- One half of the fork that carries a tilting camera head on a mast. It takes the tilt motor's reaction, and covers half of the pan drive below.
- Datum: the pan axis at the mast's top; x forward, z up, mm.
- It stands on a plate at z = 8, from x -28 to 42 and y -48 to 48, with 3.2 holes at (-22, -42) and (36, -42). The other half meets it at y = 0.
- Pan gears and servo below need free room up to z = 42.
- The tilt axis is at x 20, z 96. The head's side lies at y = -31, and its lower part sweeps a 49 mm radius.
- An aluminium hexagon, 14 across flats and 6 thick, sits on the tilt servo's shaft at y -32 to -38, and must not turn.
- Torque 0.5 Nm, peak 0.9. Outdoors.
- 150 a year.

This half is housing and bracket at once: a hollow base that runs up into a hollow cheek. Sintered PA12 makes that in one piece, and loose powder leaves through the open base.

Walls are 2.5 mm, but the rim round the cheek's hollow is thicker, from 4 mm near the base to 9 at the top. The base's ceiling runs from z 43 to 45.5, which clears the pan drive by 1 mm and the head's sweep by 1.5. The cheek lies between y -32 and -48, so 1 mm stays free beside the head.

At the tilt axis, a 23 mm boss fills the hollow cheek. Its hexagonal pocket is 14.3 across flats and 6.3 deep, which leaves 0.15 mm a side for adhesive. The flats hold the torque even if the bond fails.

Two posts, 8.5 across with 2.3 holes, take 2.9 tapping screws from under the plate. The cheek's outer edge is rounded 3 mm, so that it doesn't catch.

The model, in CadQuery:

```python
"""Drive yoke."""

import cadquery as cq

COVER_T = 2.5
PAN_PLATE, YOKE_SCREWS = (-28, 42, 48), [(-22, 42), (36, 42)]  # rear, front, half width
TILT_X, TILT_Z, HEAD_W = 20, 96, 62
HORN_HEX, HORN_T = 14, 6
YOKE_BLEND = 3
COS_30 = 3 ** 0.5 / 2


def outline(corners):
    """A sketch through corners (x, y), or (x, y, radius) where it is rounded."""
    sketch = cq.Sketch().polygon([c[:2] for c in corners + corners[:1]])
    for x, y, *radius in corners:
        if radius:
            sketch.vertices(cq.selectors.NearestToPointSelector((x, y, 0))).fillet(radius[0]).reset()
    return sketch


rear, front, half = PAN_PLATE
screws = [(x, -y) for x, y in YOKE_SCREWS]

# Cheek, blended around its outer face
cheek_outline = [
    (rear + 6, 20),
    (front - 6, 20),
    (front, 45),
    (TILT_X + 46, TILT_Z + 8, 30),
    (TILT_X + 24, TILT_Z + 44, 22),
    (TILT_X - 18, TILT_Z + 38, 26),
    (rear + 6, 45),
]
cheek = (
    cq.Workplane("XZ", origin=(0, -HEAD_W / 2 - 1, 0))
    .placeSketch(outline(cheek_outline))
    .extrude(half - HEAD_W / 2 - 1)
    .faces("<Y")
    .edges()
    .fillet(YOKE_BLEND)
)

# Half of the hollow base, open below and towards the other half
base = (
    cq.Workplane("XY", origin=(rear, -half, 8))
    .box(front - rear, half - 0.1, 37.5, centered=False)
    .edges("|Z and <Y")
    .fillet(6)
)
base_hollow = (
    cq.Workplane("XY", origin=(rear + COVER_T, COVER_T - half, 8))
    .box(front - rear - 2 * COVER_T, half - COVER_T, 35, centered=False)
    .edges("|Z and <Y")
    .fillet(4)
)

# Hollow of the cheek, which runs into the base
cheek_hollow_outline = [
    (rear + 11, 40),
    (front - 6, 40),
    (TILT_X + 38, TILT_Z + 6, 10),
    (TILT_X + 20, TILT_Z + 34, 10),
    (TILT_X - 14, TILT_Z + 30, 10),
]
cheek_hollow = (
    cq.Workplane("XZ", origin=(0, -HEAD_W / 2 - 3.5, 0))
    .placeSketch(outline(cheek_hollow_outline))
    .extrude(half - COVER_T - HEAD_W / 2 - 3.5)
)

# Screw posts and the boss that holds the servo horn
posts = cq.Workplane("XY", origin=(0, 0, 8)).pushPoints(screws).circle(8.5 / 2).extrude(14)
screw_holes = cq.Workplane("XY", origin=(0, 0, 8)).pushPoints(screws).circle(2.3 / 2).extrude(10)
horn_boss = (
    cq.Workplane("XZ", origin=(TILT_X, -HEAD_W / 2 - 1, TILT_Z))
    .circle(23 / 2)
    .extrude(14)
)
horn_socket = (
    cq.Workplane("XZ", origin=(TILT_X, -HEAD_W / 2, TILT_Z))
    .transformed(rotate=(0, 0, 30))
    .polygon(6, (HORN_HEX + 0.3) / COS_30)
    .extrude(1.3 + HORN_T)
)

yoke = (
    cheek.union(base)
    .cut(base_hollow)
    .cut(cheek_hollow)
    .union(posts)
    .cut(screw_holes)
    .union(horn_boss)
    .cut(horn_socket)
)

result = yoke
```
